One part, please, to serve both ends of a suspension spring. The spring is 32 outside and 23 inside, 71 long when free. Fitted it is 55 long and pushes with 495 N; at full travel it is 49 long and pushes with 680 N.

Take the tip of the loading screw, an M8 pointing up, as zero. The arm's underside is 49 above it, with an 8 mm pin standing 5 down from that face. The lower end of the spring must ride on the screw's tip, and the upper end must bear on the arm, round the pin.

At assembly the screw is out. The free spring with both seats slips in sideways through a gap of 79. The arm rocks by 4.8 degrees either way in use. Expect floor dust. We use 800 a year.

The stack fixes the main sizes. Between arm and screw tip there are only 49 mm, but the spring needs 55 and two flanges. So the screw has to sink into the seat, by 6 mm plus both flanges. With flanges 3 thick the socket is 12 deep. The free stack is then 71 + 6 = 77, which passes the 79 gap with no load on the spring.

The socket is 8.2 in diameter, so it fits the M8 tip and also the 8 mm pin, and one part does both ends. At the top the flange bears on the arm and the pin only locates.

The spigot is 22.5 across, 0.25 clear of the coils all round, and 16 high overall. That leaves a 4 mm floor over the screw. Under 680 N the floor's shear is about 7 MPa. Two spigots take 26 mm inside the spring, well short of its 49 at full travel.

It is a simple round part, turned from C45 bar and blackened.

CAD program (CadQuery, mm):

```python
"""Spring seat. The lower one rides on the tip of its screw, and the upper one, turned over, sits on a pin under the arm.

Drawn as the lower one: z = 0 is the flange's outer face, and the screw's tip, the brief's zero, lies at z = 12.
"""

import cadquery as cq

SPRING_D = 32
SPRING_SEAT = (3, 22.5, 16)
SPRING_SOCKET = (8.2, 12)

seat = (
    cq.Workplane("XY")
    .circle(SPRING_D / 2)
    .extrude(SPRING_SEAT[0])
    .faces(">Z")
    .workplane()
    .circle(SPRING_SEAT[1] / 2)
    .extrude(SPRING_SEAT[2] - SPRING_SEAT[0])
    .faces("<Z")
    .workplane()
    .hole(SPRING_SOCKET[0], SPRING_SOCKET[1])
    .faces(">Z")
    .edges()
    .chamfer(1)
    .faces("<Z")
    .edges()
    .chamfer(0.5)
)

result = seat
```
